A turning pod above each robot wheel has one open side, through which a gear is set and a belt is inspected. Design the cover that closes it and keeps fingers and dust out.

Datum: the pod's vertical axis, and its top face as zero height. The pod is a barrel of 64 mm radius with two flats 94 mm apart, and it ends at -146 mm, where it is open for the wheel's legs and belt. Over the last 10 mm its radius shrinks by 6 mm. The opening is a flat seat 42 mm from the axis, under a solid brow that ends at -9 mm.

Four 2.3 mm pilot holes, 9 mm deep, lie 39.5 mm to each side of the middle, at -23 and -124 mm. A round boss, 10 mm across and 51 mm from the axis, hangs down to -13 mm behind the cover.

It sees only hands and light knocks, and is opened with a screwdriver. Make 40 a year.

The cover carries no working load, so it is a 2 mm PETG shell that continues the barrel's 64 mm radius and its taper at the bottom. Printing suits 40 a year and this curved shape. It stands on its upper edge, with a brim to hold it.

Inside, the shell is hollow for 34 mm to each side of the middle, which clears the boss. Beyond that the edges are solid, so there is material for the screws and a broad face on the seat.

The four 2.9 mm thread-forming screws sit in 6.2 mm bores that leave a 3 mm flange under each head. The heads end 5.4 mm above the seat and lie below the curved surface, so nothing catches as the pod turns.

A 0.2 mm gap under the brow lets the door go on without force.

The cover keeps fingers and dust out from the side only. Pod and cover are both open at the bottom, so dust and fingers still get in from below, to the belt and to the gear, whose teeth turn only 34 mm above the opening. A floor in this cover would not close the pod: before the robot runs among people, a guard on the legs must close the pod's bottom around them and box in the belt down to its lower pulley.

CAD program (CadQuery, mm):

```python
"""Door."""

import cadquery as cq

SIDES = (-1, 1)
CLEAR = {3: 3.4, 4: 4.5, 5: 5.5}  # clearance holes
SLIP = 0.2  # play of a printed face that is pushed together
POD_STOCK = 0.15
POD_R, POD_FLAT, POD_H, POD_WALL, POD_ROOF = 64, 47, 146, 2, 4
POD_SHOULDER, POD_CHIN, POD_CHIN_H = 8, 6, 10
POST_W = 7
DOOR_X, DOOR_DROP, DOOR_FLANGE, DOOR_SCREWS_Z = 42, 9, 3, (-23, -124)
DOOR_SCREW_BORE = 6.2
LEG_T = 9
LEG_Y = 34
LEG_OUT = LEG_Y + LEG_T
LEG_PLAY = SLIP + POD_STOCK
LEG_ROOM = LEG_OUT + LEG_PLAY
DOOR_SCREW_Y = LEG_OUT - POST_W / 2


def turned(*outline):
    """A solid of revolution about Z from its half section, as (radius, height) corners."""
    return cq.Workplane("XZ").polyline(outline).close().revolve(360, (0, 0, 0), (0, 1, 0))


def slab(width):
    """A block as tall as the pod, with its top on z = 0 and the given width in Y."""
    return cq.Workplane("XY", origin=(0, 0, -POD_H)).box(2 * POD_R, width, POD_H, centered=(True, True, False))


def pod_body(wall=0):
    """The pod's outside, with its top on z = 0; with a wall, the room inside it."""
    r, top = POD_R - wall, -POD_ROOF if wall else 0
    shoulder = POD_SHOULDER + wall / 2
    barrel = turned((0, -POD_H), (r - POD_CHIN, -POD_H), (r, POD_CHIN_H - POD_H), (r, -shoulder), (r - shoulder - top, top), (0, top))
    return barrel.intersect(slab(2 * (LEG_ROOM if wall else POD_FLAT)))


outside, room = pod_body(), pod_body(POD_WALL)
screws = [(s * DOOR_SCREW_Y, z) for s in SIDES for z in DOOR_SCREWS_Z]
hollow = room.intersect(slab(2 * (LEG_OUT - POST_W - 2)))
front = cq.Workplane("XY", origin=(DOOR_X, 0, -DOOR_DROP - SLIP - POD_H)).box(
    POD_R, 2 * POD_R, POD_H, centered=(False, True, False)
)
door = (
    outside.cut(hollow)
    .intersect(front)
    .copyWorkplane(cq.Workplane("YZ", origin=(POD_R, 0, 0)))
    .pushPoints(screws)
    .cboreHole(CLEAR[3], DOOR_SCREW_BORE, POD_R - DOOR_X - DOOR_FLANGE)
)

result = door
```
